We need 44,000 hinge brackets a year for the carrying handles of battery modules, each handle lifting 230 N. The handle is a loop of 8 mm wire: from the datum, the middle of its hinge axis with x outward, its upper arms lie along y from ±8 to ±42, its legs stand at y ±52 and its grip bar is 52 mm away; it hangs 2° outward and must swing up by 90° and stop there under load. The bracket sits on the back of a sheet steel pocket at x −4.2, which has M5 threads at y ±29, z −16.5, and must stay within the pocket's opening, y ±65 and z −60 to 26, and behind the case's outer face at x 17.8.

The bracket must trap the wire, stop it level and pass the load into thin sheet. Die cast zinc combines channel, lugs and gussets in one piece, which suits 44,000 a year; it is tumbled and chrome plated.

A knuckle 86.6 mm long holds both arms of the wire against the pocket's back, with 0.2 mm of play, so there is no hinge pin. Outside it the legs rise against two lugs. These reach out 17 mm, 0.8 mm inside the case's face, because a longer reach lowers their load: 230 × 52/17 = 704 N, or 352 N each. Gussets lead it down to the screws.

Lifting presses the upper edge into the pocket and pulls at the screws below. The plate therefore reaches up to z 25, 41.5 mm above them, and the pull is 230 × 56.2/41.5 = 311 N on two M5 screws. Pads 4.5 mm thick carry their heads; the plate elsewhere is 3 mm.

The part in build123d (millimetres):

```python
"""Handle clip. Its knuckle traps the bail against the pocket. The bail's legs rise against two lugs, and gussets lead their load down to the screws."""

import math
from collections import defaultdict
from build123d import *

SIDES = (1, -1)
CLEAR = {3: 3.4, 4: 4.5, 5: 5.5, 6: 6.6, 16: 17.5}  # ISO 273 clearance holes
ROOT_R = 0.7
DRAFT = math.tan(math.radians(1))
WIRE_D = 8
WIRE_PLAY = 0.2
BAIL_REST = 2
BAIL_SWING = 90
CLIP_T, CLIP_HALF, CLIP_WING, CLIP_H, CLIP_DRAFT = 3, 43.3, 59, 25, 2
CLIP_SCREW_Y, CLIP_SCREW_Z, CLIP_PAD_D, CLIP_PAD_T = 29, -16.5, 12, 4.5
LUG_REACH = 17  # of the two lugs that stop the bail level


def rect(u0, u1, v0, v1, r=0):
    """A rectangle between its edges, with corners of radius r."""
    return oblong(abs(u1 - u0), abs(v1 - v0), r, (u0 + u1) / 2, (v0 + v1) / 2)


def oblong(w, h, r=0, u=0, v=0):
    """A rectangle about its middle, with corners of radius r."""
    with BuildSketch(mode=Mode.PRIVATE) as sketch:
        with Locations((u, v)):
            if 2 * r >= min(w, h):
                SlotOverall(max(w, h), min(w, h), rotation=0 if w > h else 90)
            elif r:
                RectangleRounded(w, h, r)
            else:
                Rectangle(w, h)
    return sketch.face()


def outline(*points):
    with BuildSketch(mode=Mode.PRIVATE) as sketch:
        Polygon(*points, align=None)
    return sketch.face()


def across(axis, at):
    """The sketch plane square to an axis: (y, z) across X, (x, z) across Y, (x, y) across Z."""
    return {"X": Plane.YZ.offset(at), "Y": Plane.XZ.offset(-at), "Z": Plane.XY.offset(at)}[axis]


def pad(axis, a, b, *sketches, mode=Mode.ADD):
    """Extrudes sketches along an axis from a to b."""
    plane = across(axis, min(a, b))
    extrude([plane * s for s in sketches], abs(b - a), dir=getattr(Axis, axis).direction, mode=mode)


def cut(axis, a, b, *sketches):
    pad(axis, a, b, *sketches, mode=Mode.SUBTRACT)


def taper(axis, *levels, mode=Mode.ADD):
    """A drafted body through (height, sketch) levels."""
    loft([across(axis, at) * s for at, s in levels], ruled=True, mode=mode)


def turned(*profile, at=((0, 0),), plane=Plane.XY, mode=Mode.ADD):
    """Revolves a (diameter, height) profile about the plane's normal, at each place."""
    section = outline(*[(d / 2, z) for d, z in profile])
    for u, v in at:
        place = plane.location * Pos(u, v)
        revolve(place * (Plane.XZ * section), Axis(place.position, plane.z_dir), mode=mode)


def inside_corners(builder, among=ShapeList):
    """The edges at which two faces meet in a hollow."""
    normals = defaultdict(list)
    for face in builder.faces():
        for edge in among(face.edges()):
            normals[edge].append(face.normal_at(edge @ 0.5))
    creases = [(edge, n[0] - n[-1]) for edge, n in normals.items() if n[0].dot(n[-1]) < 0.9]
    return ShapeList(edge for edge, aside in creases if builder.part.is_inside(edge @ 0.5 + aside * 0.05))


CLIP_SCREWS = [(s * CLIP_SCREW_Y, CLIP_SCREW_Z) for s in SIDES]


def arch(r, foot):
    """A round crown about the hinge, on drafted flanks that reach back to x = foot."""
    a = math.radians(CLIP_DRAFT)
    x, z = r * math.sin(a), r * math.cos(a)
    spread = z + (x - foot) * math.tan(a)
    with BuildSketch(mode=Mode.PRIVATE) as sketch:
        with BuildLine():
            Polyline((x, z), (foot, spread), (foot, -spread), (x, -z))
            ThreePointArc((x, -z), (r, 0), (x, z))
        make_face()
    return sketch.face()


bore, past_level = WIRE_D / 2 + WIRE_PLAY, math.radians(BAIL_REST + BAIL_SWING - 90)
back, face, stop = -bore, CLIP_T - bore, WIRE_D / 2 / math.cos(past_level) + LUG_REACH * math.tan(past_level)
inner, outer, end, flare = CLIP_HALF - CLIP_T, CLIP_WING - CLIP_T, CLIP_H - CLIP_T, (LUG_REACH - face) * DRAFT
webs = (inner, CLIP_HALF + 1, -end, end), (inner, outer, 0, stop + CLIP_T + flare), (outer - CLIP_T, outer, 0, end)
with BuildSketch(across("X", back)) as plan:
    add([oblong(2 * CLIP_HALF, 2 * CLIP_H, CLIP_T), rect(-CLIP_WING, CLIP_WING, -bore, CLIP_H, CLIP_T)])
with BuildPart() as clip:
    pad("X", back, face, oblong(2 * CLIP_WING, 2 * CLIP_H))
    pad("Y", -CLIP_HALF, CLIP_HALF, arch(bore + CLIP_T, back))
    turned((0, face), (CLIP_PAD_D, face), (CLIP_PAD_D - 0.4, back + CLIP_PAD_T), (0, back + CLIP_PAD_T), at=CLIP_SCREWS, plane=Plane.YZ)
    for s in SIDES:
        for y0, y1, z0, z1 in webs:
            taper("X", (face, rect(s * (y0 - flare), s * (y1 + flare), z0, z1)), (LUG_REACH, rect(s * y0, s * y1, 0, stop + CLIP_T)))
    fillet(inside_corners(clip), ROOT_R)
    extrude(plan.sketch, LUG_REACH - back, taper=1, mode=Mode.INTERSECT)
    for s in SIDES:  # room for the legs
        taper("X", *[(x, rect(s * (CLIP_HALF - (x - back) * DRAFT), s * 2 * CLIP_WING, -CLIP_H, stop - (LUG_REACH - x) * DRAFT)) for x in (back, LUG_REACH)], mode=Mode.SUBTRACT)
    cut("Y", -CLIP_HALF, CLIP_HALF, arch(bore, back))
    turned((0, back), (CLEAR[5], back), (CLEAR[5] + 0.4, back + CLIP_PAD_T), (0, back + CLIP_PAD_T), at=CLIP_SCREWS, plane=Plane.YZ, mode=Mode.SUBTRACT)

result = clip.part
```
